Design the first gear of a servo's reduction, the one on the motor shaft.

- Shaft: 1.5 mm h6, plain, ending 24.3 mm above the servo's underside. The motor's bush ends at 21.3.
- It drives a brass wheel of 52 teeth, module 0.3, 20 degrees, profile shift -0.23, at a 9.2 mm centre distance. The wheel's face runs from 23.1 to 24.1.
- Reduction about 5.8 to 1.
- 19,500 rpm free; 7.5 mN m stalled, in both directions.
- It goes on before the motor is fitted, so it has to pass through a 5 mm hole.
- The workshop has no reamers under 2 mm and no hob finer than module 0.3.
- Greased, -10 to 50 °C. 100,000 a year.

52 / 5.8 gives 9 teeth. So few would be badly undercut, so I shift the profile by +0.4, which also brings the pair out at 9.2 mm. The tips measure 3.5 mm and clear the 5 mm hole.

A stall puts 7.5 / 1.35 = 5.6 N on a tooth, which is little. The thin ring is what needs a strong material: only 0.36 mm remains between bore and tooth root. I use 42CrMo4, turned and hobbed from bar.

The pinion is 2 mm long although the wheel's face is 1 mm, because the extra length grips the shaft. The bore is 1.48 H7, sized by a round broach because no reamer is small enough, and it sits 0.004 to 0.020 mm tight. At the tight end the ring stretches by about 1.3 %, past its yield point. The steel is ductile enough for that, but pressing trials must prove it.

CAD program (build123d, mm):

```python
"""Motor pinion."""

import math
from collections import namedtuple
from build123d import *

Gear = namedtuple("Gear", "module teeth shift backlash z face")
PRESSURE_ANGLE = 20
MOTOR_PINION = Gear(0.3, 9, 0.4, 0, 22.3, 2)
BREAK = 0.1
SHAFT_TOP = 43.8
MOTOR_SHAFT_D = 1.5
MOTOR_PINION_BORE = MOTOR_SHAFT_D - 0.02  # a drive fit R7/h6, pressed on until it is flush with the shaft's end
BASE = Align.CENTER, Align.CENTER, Align.MIN
HANG = Align.CENTER, Align.CENTER, Align.MAX


def level(z, down=False):
    """A sketch plane at that height, facing up or down."""
    return Plane((0, 0, z), x_dir=(1, 0, 0), z_dir=(0, 0, -1 if down else 1))


def top(gear):
    return gear.z + gear.face


def tip_r(gear):
    return gear.module * (gear.teeth / 2 + 1 + gear.shift)


def root_r(gear):
    return gear.module * (gear.teeth / 2 - 1.25 + gear.shift)


def tooth_gaps(gear):
    """The involute gaps of a gear that has a tooth on +x, sketched at its lower face."""
    angle, pitch_r = math.radians(PRESSURE_ANGLE), gear.module * gear.teeth / 2
    base_r, root, outer = pitch_r * math.cos(angle), root_r(gear), tip_r(gear) + 0.01
    tooth = gear.module * (math.pi / 2 + 2 * gear.shift * math.tan(angle)) - gear.backlash

    def flank(r, side):
        roll = math.acos(min(base_r / r, 1))
        half = math.pi / gear.teeth - tooth / (2 * pitch_r) - (math.tan(angle) - angle) + (math.tan(roll) - roll)
        return r * math.cos(half), side * r * math.sin(half)

    start = max(base_r, root)
    with BuildSketch() as gap:
        with BuildLine():
            for side in (1, -1):
                ThreePointArc(*(flank(r, side) for r in (start, (start + outer) / 2, outer)))
                if start > root:
                    Line(flank(root, side), flank(start, side))
            Line(flank(root, 1), flank(root, -1))
            Polyline(flank(outer, 1), (outer + gear.module, 0), flank(outer, -1))
        make_face()
    with BuildSketch(level(gear.z)) as gaps:
        with PolarLocations(0, gear.teeth, start_angle=180 / gear.teeth):
            add(gap.sketch)
    return gaps.sketch


gear = MOTOR_PINION
bore = MOTOR_PINION_BORE
spigot_d = 0
spigot_end = None

with BuildPart() as part:
    with Locations((0, 0, gear.z)):
        Cylinder(tip_r(gear), gear.face, align=BASE)
    if spigot_d:
        below = spigot_end < gear.z
        with Locations((0, 0, spigot_end)):
            Cylinder(spigot_d / 2, abs(spigot_end - (gear.z if below else top(gear))), align=BASE if below else HANG)
        chamfer(part.edges().group_by(Axis.Z)[0 if below else -1], BREAK)
    extrude(tooth_gaps(gear), gear.face, mode=Mode.SUBTRACT)
    Cylinder(bore / 2, SHAFT_TOP, align=BASE, mode=Mode.SUBTRACT)
    chamfer(part.edges().filter_by(GeomType.CIRCLE).filter_by(lambda e: e.is_closed and e.radius < bore / 2 + 0.01), BREAK)

result = part.part
```
